- The washable bowl of a self-cleaning toilet. It holds a litre of water while it is raised and lowered, and empties by hand through a rubber bung, 32 to 26 mm across and 25 mm long.
- Datum: middle of the rear bottom edge. A flat carriage plate lies against the back, 260 mm wide from 157 mm up, and 370 mm wide from 210 to 380 mm up.
- The seat cover above is 370 mm wide and reaches 530 mm forward, with front corners of radius 50. It rests 285 mm up. Its rear seam runs from 76 mm forward there to 48 mm forward at 535 mm up.
- A metal bar, 30 x 360 x 24 mm, shows in each side, centred 34 mm forward and 200 mm up.
- From each bar a 12 mm bearer runs forward to 469 mm, centred 171.5 mm out, its top edge 279.8 mm up, 65 mm deep at the root. It goes in from behind and takes most of a 1,500 N sitter.
- Spacers, 12 mm across, meet each bar from behind, 230 and 360 mm up.
- One a year; wet, with detergents.

The bowl needs a smooth inside, a clean outside and hollow sides that hide the bearers. Rotational moulding makes all that as one closed HDPE skin, 5 mm thick. Detergents don't dissolve HDPE, but they can crack it under lasting load, so the powder must be a grade made to resist stress cracking. It needs a two-part mould even for one piece, and I accept that to avoid a joint at the rim.

The inside is a funnel with its upper walls drafted 2 degrees. At the rim it leaves a ledge about 31 mm wide on each side, enough for two skins and the 12 mm bearer. The drain tapers with the bung, and a recess in the underside hides it.

Windows for the bars are milled after moulding. The basin hangs on each bar's top end, and the window is 4 mm longer at the bottom, because HDPE shrinks as it cools. Slots of 13 x 72 mm in the back let the bearers in and pass the lower spacers. Two 6 mm weep holes drain the hollow wall.

The bearers have only 0.2 mm of room under a 5 mm skin, and rotational moulding can't hold that: the skin varies by 10 to 20%, or 0.5 to 1 mm. With cut-outs set out from the bottom edge, a skin of 6 mm would jam on the bearers by 0.8 mm, and one of 4 mm would leave the rim 1.2 mm clear of them. So the skin is gauged along the rim, by ultrasound from above, before anything is cut. Its thickest spot goes into the program as `RIM_SKIN`, drawn here at 5 mm, and the cut-outs are set out from the rim's underside at that spot: the windows' tops 100.1 mm above it, the upper spacer holes' centres 80 mm above it, and the slots' centres 32.7 mm below it. A spot of 6 mm lifts the basin by 1 mm, which the shims under the seat's hinge arms take up. It also closes the 1 mm gap between the top of the back and the hinge cover, so the cover's underside is then filed back by 0.5 mm.

Where the skin is thinner, plastic shims as thick as the difference, 2 mm at most, are glued along the bearers' top edges before they go in, or the rim would lie on them only at its thickest spot. The shims stop 30 mm short of the bearers' roots, where the rim hasn't begun. The slots' round corners leave only 0.7 mm under the roots' square edges, so the bearers go in with their tips held low and are then raised. These shims are cut to suit each moulding, so the model has none.

CAD program (FreeCAD, mm):

```python
"""Basin."""

import math
import FreeCAD as App
import Part
from FreeCAD import Vector

RIGHT, REAR, FRONT, UP = (Vector(*v) for v in [(1, 0, 0), (0, 1, 0), (0, -1, 0), (0, 0, 1)])
SIDES = (-1, 1)
BOWL_W, BOWL_L, BOWL_H = 370, 530, 535
BOWL_Y, BOWL_Z = -90, 105
BOWL_CORNER, BOWL_EDGE, RIM_EDGE = 50, 3, 5
RIM_H, CHIN_L, CHIN_H = 285, 177, 90
CHEEK_TOP, CHEEK_FOOT, CHEEK_KNEE = 48, 76, 20
BASIN_WALL = 5
RIM_SKIN = 5  # the thickest spot gauged along the moulded rim; the cut-outs for bars, bearers and spacers are set out from its underside
HUNG_Z = BOWL_Z + RIM_SKIN - BASIN_WALL  # where the bottom edge then hangs
HOLLOW = [(BOWL_H + 20, 326, 513, 26), (225, 303, 501, 38), (35, 130, 280, 110)]  # height, width, front, back, with 2 degrees of draft
DRAIN_AT, RECESS_D, RECESS_H, WEEP_D, WEEP_X, WEEP_AT = -195, 64, 12, 6, 110, -60  # the sump's drain, and weep holes for the hollow wall
BUNG, BUNG_Z, BUNG_SQUEEZE = (32, 26, 25), 2, 0.3  # laboratory stopper: wide end, narrow end, length
HOLLOW_CORNER = 44
DRAFT = 1.2  # of the seat cover's sides; the basin's stand upright to 30 above the rim, then lean in to match them at the top
COVER_LEANS = [(z, (z - RIM_H) * math.tan(math.radians(DRAFT))) for z in (RIM_H - 30, BOWL_H + 10)]
BASIN_LEANS = [(-10, 0), (RIM_H + 30, 0), COVER_LEANS[1]]
COVER_EDGE = 5
STRIP_W, STRIP_T, STRIP_L, STRIP_R, STRIP_PLAY = 30, 24, 360, 5, 0.1
STRIP_X, STRIP_Y, STRIP_Z = BOWL_W / 2 - 1.5, -124, 305
STRIP_ROOM = 4  # the basin hangs on each strip's top end; this room under the other, filled with silicone, lets the HDPE shrink and cool
STRIP_WINDOW_Z = STRIP_Z - STRIP_ROOM / 2
STUD_X = STRIP_X - STRIP_T / 2
STUD_Z = (335, 465)
SPACER_D = 12
BEARER_T = 12
BEARER_H = 65
BEARER_PLAY = 0.2
BEARER_Z = BOWL_Z + RIM_H - BASIN_WALL - BEARER_PLAY
BEARER_SLOT, BEARER_SLOT_Z = (BEARER_T + 1, BEARER_H + 7, 5), BEARER_Z - BEARER_H / 2  # width, height, corner; it lets the bearer in, and the carriage plate covers it


def rounded(corners):
    """A closed flat wire through rows of (corner point, radius)."""
    arcs = []
    for i, (point, radius) in enumerate(corners):
        back = (corners[i - 1][0] - point).normalize()
        ahead = (corners[(i + 1) % len(corners)][0] - point).normalize()
        half = back.getAngle(ahead) / 2
        reach = radius / math.tan(half)
        middle = point + (back + ahead).normalize() * (radius / math.sin(half) - radius)
        arcs.append((point + back * reach, middle, point + ahead * reach))
    edges = []
    for i, (start, middle, end) in enumerate(arcs):
        if corners[i][1] > 0:
            edges.append(Part.Arc(start, middle, end).toShape())
        edges.append(Part.LineSegment(end, arcs[(i + 1) % len(arcs)][0]).toShape())
    return Part.Wire(edges)


def rounded_rectangle(centre, x_dir, y_dir, width, height, corner):
    return rounded([(centre + x_dir * (x * width / 2) + y_dir * (y * height / 2), corner)
                    for x, y in [(1, 1), (-1, 1), (-1, -1), (1, -1)]])


def move_in(points, inset):
    """The corners of a polygon that runs anticlockwise about X, with its sides moved in."""
    moved = []
    for i, point in enumerate(points):
        a = RIGHT.cross(point - points[i - 1]).normalize()
        b = RIGHT.cross(points[(i + 1) % len(points)] - point).normalize()
        moved.append(point + (a + b) * (inset / (1 + a.dot(b))))
    return moved


def bore(place, direction, d, depth):
    return Part.makeCylinder(d / 2, depth, place, direction)


def creases(part):
    """The edges at which two faces meet at an angle."""
    found = []
    for edge in part.Edges:
        if edge.Degenerated:
            continue
        normals = []
        for face in part.ancestorsOfType(edge, Part.Face):
            curve, first, last = face.curveOnSurface(edge)
            uv = curve.value((first + last) / 2)
            normals.append(face.normalAt(uv.x, uv.y))
        if len(normals) == 2 and normals[0].cross(normals[1]).Length > math.sin(math.radians(8)):
            found.append(edge)
    return found


def bowl_block(inset, leans):
    """The bowl's plan, lofted through rows of (height, lean of the sides); it runs on past the back."""
    plans = []
    for z, lean in leans:
        x = BOWL_W / 2 - inset - lean
        front = -(BOWL_L - inset - lean)
        corner = BOWL_CORNER - inset - lean
        plans.append(rounded([(Vector(x, 10, z), 0), (Vector(-x, 10, z), 0),
                              (Vector(-x, front, z), corner), (Vector(x, front, z), corner)]))
    return Part.makeLoft(plans, True, True)


def bowl_hollow():
    """The room in the basin: a closed back, a thin rim and a funnel to the sump."""
    plans = [rounded_rectangle(Vector(0, -(front + back) / 2, z), RIGHT, REAR, width, front - back, HOLLOW_CORNER)
             for z, width, front, back in HOLLOW]
    return Part.makeLoft(plans, True, True)


def bung_radius(z):
    wide, narrow, length = BUNG
    return (wide - (wide - narrow) * (z - BUNG_Z) / length) / 2


def drain(grow):
    """The tapered way from the sump, and the recess that hides its bung."""
    top, roof, seat = HOLLOW[-1][0] + 5, RECESS_H + grow, grow - BUNG_SQUEEZE / 2
    half = rounded([(Vector(x, DRAIN_AT, z), radius) for x, z, radius in [
        (0, -1, 0),
        (RECESS_D / 2 + grow + 1, -1, 0),
        (RECESS_D / 2 + grow, roof, BOWL_EDGE + grow),
        (bung_radius(roof) + seat, roof, 0),
        (bung_radius(top) + seat, top, 0),
        (0, top, 0),
    ]])
    return Part.Face(half).revolve(Vector(0, DRAIN_AT, 0), UP, 360)


def basin_body(inset=0):
    """The basin as a solid; with an inset, the air shut in its wall."""
    points = [Vector(-BOWL_W, y, z) for y, z in [
        (0, 0),
        (0, BOWL_H),
        (-CHEEK_TOP, BOWL_H),
        (-CHEEK_FOOT, RIM_H),
        (-BOWL_L - 20, RIM_H),
        (-BOWL_L - 20, CHIN_H * (1 + 20 / CHIN_L)),
        (CHIN_L - BOWL_L, 0),
    ]]
    radii = [0, 0, COVER_EDGE + 3.5 - inset, CHEEK_KNEE + inset, 0, 0, 0]
    side = Part.Face(rounded(list(zip(move_in(points, inset), radii))))
    body = side.extrude(RIGHT * (2 * BOWL_W)).common(bowl_block(inset, BASIN_LEANS))
    if inset:
        body = body.cut(bowl_hollow().makeOffsetShape(inset, 0.0001, inter=True))
        body = body.cut(drain(inset))
        return body.makeFillet(inset / 2, creases(body))
    body = body.makeFillet(BOWL_EDGE, creases(body))
    body = body.cut(bowl_hollow())
    body = body.makeFillet(RIM_EDGE, [edge for edge in creases(body) if edge.CenterOfMass.z > RIM_H - 1])
    return body.cut(drain(0))


def strip_outline(centre, grow=0, longer=0):
    return Part.Face(rounded_rectangle(centre, REAR, UP, STRIP_W + 2 * grow, STRIP_L + 2 * grow + longer, STRIP_R + grow))


def bearer_slot(centre):
    return Part.Face(rounded_rectangle(centre, RIGHT, UP, *BEARER_SLOT))


basin = basin_body().cut(basin_body(BASIN_WALL))
for side in SIDES:
    window = Vector(side * BOWL_W / 2, STRIP_Y - BOWL_Y, STRIP_WINDOW_Z - HUNG_Z)
    basin = basin.cut(strip_outline(window, STRIP_PLAY, STRIP_ROOM).extrude(RIGHT * (-side * 2 * BASIN_WALL)))
    slot = Vector(side * STUD_X, 0, BEARER_SLOT_Z - HUNG_Z)
    basin = basin.cut(bearer_slot(slot).extrude(FRONT * (BASIN_WALL + 2)))
for side in SIDES:  # the lower spacers pass through the slots
    basin = basin.cut(bore(Vector(side * STUD_X, 0, STUD_Z[1] - HUNG_Z), FRONT, SPACER_D + 0.2, BASIN_WALL + 2))
for side in SIDES:
    basin = basin.cut(bore(Vector(side * WEEP_X, WEEP_AT, 0), UP, WEEP_D, BASIN_WALL + 2))

result = basin
Part.show(result)
```
